Hydrazine leaves a spacecraft's tank at the bottom and has to reach the fuel filter beside it. This pipe makes that link; one is needed a year.

Put the origin at the end face of the tank's outlet nipple, which points straight down. The nipple is 12 mm across with a 5 mm bore. The filter's inlet stub is horizontal, 32.2 mm below the origin, and its end is 60 mm to the side. A deck lies 52 mm below the origin.

Both neighbours are grade 2 titanium. Pressure is 22 bar, and at worst eight 4 N thrusters draw 15 g/s. The joints can't be reached after assembly.

Joints out of reach mean welds, so the pipe is titanium grade 2 like its neighbours. It is one length of 6.35 mm tube with a single bend, and no fitting between tank and filter.

The wall is 1 mm. Pressure alone asks for far less: 2.2 × 4.35 / 2 = 4.8 MPa. The 4.35 mm bore passes 15 g/s at about 1 m/s.

The centreline bend radius is 20 mm, a little over three diameters. It fits the 32.2 mm drop and leaves 12 mm straight at the tank and 40 mm at the filter, so both ends meet their welds square.

CAD program (FreeCAD, mm):

```python
"""Outlet pipe, drawn where it sits in the spacecraft.

z points up and x runs towards the filter. The brief's origin, the nipple's end face, is at (0, 0, 757.2) here.
"""

import math
import FreeCAD as App
import Part
from FreeCAD import Vector

SHEET = 3.04
PANEL = 25
BUS_Z0 = 680
BAY_Z0 = BUS_Z0 + PANEL
TANK_R, TANK_Z, TANK_PORT, TANK_STATIONS = 420, 1200, 60, 24
GIRTH = 6.35
PIPE_D, PIPE_WALL, PIPE_BEND, PIPE_UP = 6.35, 1, 20, 20
FILTER_X = 110
INLINE_LENGTH = 100


def chamfered(*corners):
    points = []
    for before, here, after in zip(corners[-1:] + corners, corners, corners[1:] + corners[:1]):
        for other in (before, after) if len(here) == 3 else ():
            share = here[2] / math.dist(here[:2], other[:2])
            points.append(tuple(round(h + (o - h) * share, 3) for h, o in zip(here[:2], other[:2])))
        points += [here] * (len(here) == 2)
    return points


TANK_BOSS = chamfered((2.5, -22), (6, -22, 0.5), (6, -12), (36, -12, 1), (36, -SHEET), (29.9, -SHEET), (29.9, 0, 0.3), (2.5, 0))


def dome_line(radius, port):
    """A half ball from its port to its rim, by the mandrel's stations."""
    first = math.asin(port / radius)
    turns = [first + (math.pi / 2 - first) * k / TANK_STATIONS for k in range(TANK_STATIONS + 1)]
    return [(radius * math.sin(a), -radius * math.cos(a)) for a in turns]


DOME = dome_line(TANK_R, TANK_PORT * 0.75)
POLE = -DOME[0][1] + GIRTH / 2
PIPE_Z = BAY_Z0 + PIPE_UP
OUTLET_PIPE = [Vector(0, 0, TANK_Z - POLE + TANK_BOSS[0][1]), Vector(0, 0, PIPE_Z), Vector(FILTER_X - INLINE_LENGTH / 2, 0, PIPE_Z)]
points = OUTLET_PIPE
diameter = PIPE_D
wall = PIPE_WALL
radius = PIPE_BEND


def bent_rod(rod_radius):
    """A round rod down from the tank, round the bend and along x to the filter."""
    start, corner, end = points
    bend_start = corner + Vector(0, 0, radius)
    bend_end = corner + Vector(radius, 0, 0)
    bend_centre = corner + Vector(radius, 0, radius)

    down = Part.makeCylinder(rod_radius, start.z - bend_start.z, bend_start)
    circle = Part.makeCircle(rod_radius, bend_start, Vector(0, 0, -1))
    bend = Part.Face(Part.Wire(circle)).revolve(bend_centre, Vector(0, -1, 0), 90)
    along = Part.makeCylinder(rod_radius, end.x - bend_end.x, bend_end, Vector(1, 0, 0))
    return down.multiFuse([bend, along]).removeSplitter()


tube = bent_rod(diameter / 2).cut(bent_rod(diameter / 2 - wall))

result = tube
Part.show(result)
```
